Two small lamps sit on a circuit board deep inside a motor drive, and their light must show at the face of a removable cover. One guide serves each lamp. Distances run back from the cover's outer face.

- Cover, in PC-ABS: a 3.6 mm hole through a boss that ends 6 mm back; the boss is 5.6 mm across and carries the guide.
- The next guide is 6 mm away, centre to centre.
- Lamp: 3 mm LED on the same axis, its tip 23.8 mm back.
- Between them stands a fixed wall, its front at 20 mm, with a 3.6 mm hole. The cover swings off by 12°, so the guide must not enter this wall.
- The guide stays in the cover when that is taken off.
- Indoor cabinet air, up to 40 °C.
- Two per drive: 100,000 a year.

Clear polycarbonate, injection-moulded in a polished mould, carries the light along a smooth rod 18.5 mm long.

A collar of 5.2 × 1.2 mm bears on the back of the boss and is welded there by ultrasound, so no glue can cloud the rod. At 6 mm pitch two collars still lie 0.8 mm apart. A flat face welds poorly, so the collar's front carries a pointed ring on a 4.4 mm circle, 0.3 mm high and 0.35 mm wide at its foot, that melts into the joint.

The nose is 3.4 mm thick, 0.2 mm less than its hole, and ends 0.5 mm behind the cover's face, where hands don't rub it. The tail reaches back to 19 mm. It stays 1 mm clear of the fixed wall, so the cover can swing away, and the light crosses the last 4.8 mm from the lamp through the wall's hole.

Nose and tail both taper away from the collar, by 0.5° and 0.55°. The mould parts at the collar, and each half draws off freely.

The model, in CadQuery:

```python
"""Light guide. Its origin is on its axis at the back of the boss, 6 mm behind the cover's face, and its nose points to +z.

DEPTH and the Y constants are places in the drive, counted from its rear: the cover's face is at y = -161.
"""

import math
import cadquery as cq

DEPTH = 161
LONG_DRAFT = 0.5
PLAY, CLEARANCE = 0.2, 0.5  # between faces that fit, and between those that only pass
BAY_Y = -141  # front of the fixed wall
LAMP_HOLE = 3.6
LAMP_RECESS = 0.5
GUIDE_SEAT_Y, GUIDE_COLLAR, GUIDE_TAIL = -155, (5.2, 1.2), 3  # light guides
GUIDE_RIDGE = (4.4, 0.35, 0.3)  # pointed ring on the collar's front: diameter of its tip, width at its foot, height


def lean(length, angle=LONG_DRAFT):
    return length * math.tan(math.radians(angle))


# Its collar is welded to the boss by ultrasound; the ridge on its front melts into the joint
collar, thickness = GUIDE_COLLAR
ridge, foot, height = GUIDE_RIDGE
seat, nose, tail = (LAMP_HOLE - PLAY) / 2, DEPTH + GUIDE_SEAT_Y - LAMP_RECESS, BAY_Y - GUIDE_SEAT_Y - 2 * CLEARANCE
guide = (
    cq.Workplane("XZ")
    .polyline([
        (0, -tail), (GUIDE_TAIL / 2 - lean(tail), -tail), (GUIDE_TAIL / 2, -thickness), (collar / 2, -thickness),
        (collar / 2, 0), ((ridge + foot) / 2, 0), (ridge / 2, height), ((ridge - foot) / 2, 0),
        (seat, 0), (seat - lean(nose), nose), (0, nose),
    ])
    .close()
    .revolve(360, (0, 0, 0), (0, 1, 0))
)

result = guide
```
